Two of these, joined back to back, form the 550 mm column of a raised floor post, so 40,000 are needed a year, with other lengths to follow in 50 mm steps. Measured from the joint plane and the foot, the far face must take M10 channel nuts for a 22 mm slot and brackets made for 41 mm strut, both sides must take M10 bolts at 50 mm spacing, M10 rods cross the joint at heights of 25 and 75 mm, and an M20 nut, 30 mm across flats, hangs with its stud inside the top, 20.5 mm from the joint. The end carries up to 15 kN on that stud's axis, the rods pinch the far face with 12 kN each, the joined pair must enter a bracket 83 mm wide inside, and the air is indoor with occasional condensation.

A constant section in this quantity and in several lengths calls for roll forming. I use 2.5 mm galvanised DX51D strip, because coating it first leaves zinc between the joined backs.

The section is 41 x 41 mm. Its lips turn 8 mm inward beside the 22 mm slot, giving the channel nuts edges to grip. The hollow is 36 mm wide, which takes the M20 nut.

Holes of 11 mm are punched in the flat strip, in both sides and in the web. They start 25 mm from the end and repeat every 50 mm, so any length in that step has the same ends, and one part serves both halves. They lie about 10 mm clear of the bends.

At a row of holes 254 mm² remains. Even if one channel took the whole 15 kN, that is 59 MPa. Whether the lips stand the rods' pinch is to be tested.

The part in CadQuery (millimetres):

```python
"""Channel."""

import cadquery as cq

STRUT, WALL, SLOT = 41, 2.5, 22
STRUT_BEND = 2
LIP_DEPTH = 8
HOLE_D, HOLE_PITCH, ROWS = 11, 50, 11  # clearance for M10, in both sides and in the web
COLUMN_H = ROWS * HOLE_PITCH
ROW_Z = [(row + 0.5) * HOLE_PITCH for row in range(ROWS)]

face, side, lip = STRUT - WALL, STRUT / 2 - WALL, SLOT / 2 + WALL
outer = [(STRUT - LIP_DEPTH, SLOT / 2), (STRUT, SLOT / 2), (STRUT, STRUT / 2), (0, STRUT / 2)]
inner = [(WALL, side), (face, side), (face, lip), (STRUT - LIP_DEPTH, lip)]
half = inner + outer

channel = (
    cq.Workplane("XY")
    .polyline(half + [(x, -y) for x, y in reversed(half)])
    .close()
    .extrude(COLUMN_H)
)
channel = channel.edges("|Z").edges(">>X[1] or >>X[-2]").fillet(STRUT_BEND)
channel = channel.edges("|Z").edges("<X or >X").fillet(STRUT_BEND + WALL)

side_holes = (
    cq.Workplane("XZ")
    .pushPoints([(STRUT / 2, z) for z in ROW_Z])
    .circle(HOLE_D / 2)
    .extrude(STRUT, both=True)
)
# holes in the web
web_holes = (
    cq.Workplane("YZ")
    .pushPoints([(0, z) for z in ROW_Z])
    .circle(HOLE_D / 2)
    .extrude(WALL)
)

result = channel.cut(side_holes).cut(web_holes)
```
